Sizes in mm from the axle's axis; the wheel's middle plane is 46 outboard of the rods' plane.

- Carries the fixed axle of a hub-motor wheel and slides up and down on two upright 12 mm rods, 45 before and behind the axis.
- Each rod has two ball bushes, 21 outside and 30 long, rated 410 N, bonded in.
- Axle: diameter 16, with a flat 6 above the axis from 30 to 64 inboard of the wheel's middle, and a shoulder at 30. The motor is lowered in from above.
- A clamp plate 48 × 30 × 10 presses on the flat with four M5 screws, 32 × 16 apart.
- A 16 mm stop post comes down over the clamp plate. Rubber stops on the rods have their tops 32.5 below the axis; downward travel is 10.
- Springs press on 24 mm washers above the bushes.
- Wheel load up to 231 N; thrust at the floor, 82.5 below, up to 182 N; motor torque 15 N m.
- 600 a year.

Thrust at the floor tips the carrier on its rods, so the bushes must stand well apart. Two of 30 mm with 20 mm between them make it 80 mm tall, with their middles 50 mm apart. The lower pair then takes 182 × 125 / 50 = 455 N, or 228 N a bush. With the wheel's offset load added, the worst bush sees about 270 N of 410 N.

I mill it from aluminium block, 120 × 32 mm in plan. Seen along the axle it is two towers with a 62 mm notch between them, which clears the clamp plate and the stop post. The axle lies in an open round-bottomed slot, so the motor drops in with its lead attached. The notch's floor is 5.5 mm above the axis, 0.5 mm under the flat, so the clamp plate grips the axle and never the carrier. Under the axle 14.5 mm of metal remains. The lower end, 22.5 mm below the axis, gives the 10 mm of travel. Both bush bores are reamed in one set-up to keep them parallel.

The model, in CadQuery:

```python
"""Wheel carrier."""

import math
import cadquery as cq

PITCH = {3: 0.5, 4: 0.7, 5: 0.8, 6: 1}
TAP_DEPTH, DRILL_PAST, DRILL_POINT = 15, 4, 118
AXLE_D = 16
ROD_X = 45
CARRIER_L, CARRIER_W, CARRIER_R, NOTCH_W, NOTCH_Z, NOTCH_R = 120, 32, 2, 62, 5.5, 6.5
CARRIER_BELOW, CARRIER_ABOVE = 22.5, 57.5  # from the axle
CAP_HOLES_X = 32
CAP_HOLES_Y = 16
BUSH_OD = 21
BUSH_CHAMFER = 0.4


def tan(degrees):
    return math.tan(math.radians(degrees))


def turned(corners):
    """A solid of revolution about z from its half section (radius, z)."""
    return cq.Workplane("XZ").polyline(corners).close().revolve(360, (0, 0, 0), (0, 1, 0))


def tapped_hole(d):
    core, deep = (d - PITCH[d]) / 2, TAP_DEPTH + DRILL_PAST
    return turned([(0, 0), (d / 2, 0), (d / 2, -TAP_DEPTH), (core, -TAP_DEPTH), (core, -deep), (0, -deep - core / tan(DRILL_POINT / 2))])


def carrier_body():
    """The carrier seen along the axle: two towers for the bushes, and the axle's bed between them."""
    x, notch = CARRIER_L / 2, NOTCH_W / 2
    return (
        cq.Workplane("XZ", origin=(0, CARRIER_W / 2, 0))
        .moveTo(0, -CARRIER_BELOW)
        .lineTo(x - CARRIER_R, -CARRIER_BELOW)
        .tangentArcPoint((CARRIER_R, CARRIER_R))
        .lineTo(x, CARRIER_ABOVE - CARRIER_R)
        .tangentArcPoint((-CARRIER_R, CARRIER_R))
        .lineTo(notch + CARRIER_R, CARRIER_ABOVE)
        .tangentArcPoint((-CARRIER_R, -CARRIER_R))
        .lineTo(notch, NOTCH_Z + NOTCH_R)
        .tangentArcPoint((-NOTCH_R, -NOTCH_R))
        .lineTo(0, NOTCH_Z)
        .mirrorY()
        .extrude(CARRIER_W)
        .center(0, AXLE_D / 2)
        .slot2D(2 * AXLE_D, AXLE_D, 90)
        .cutThruAll()
    )


carrier = (
    carrier_body()
    .copyWorkplane(cq.Workplane("XY", origin=(0, 0, CARRIER_ABOVE)))
    .pushPoints([(-ROD_X, 0), (ROD_X, 0)])
    .hole(BUSH_OD)
    .faces("<Z or >Z").edges("%CIRCLE").chamfer(BUSH_CHAMFER)
)

cap_screw = tapped_hole(5).val()
cap_screws = (
    cq.Workplane("XY", origin=(0, 0, NOTCH_Z))
    .rarray(CAP_HOLES_X, CAP_HOLES_Y, 2, 2)
    .eachpoint(lambda loc: cap_screw.moved(loc), useLocalCoordinates=True)
)

result = carrier.cut(cap_screws)
```
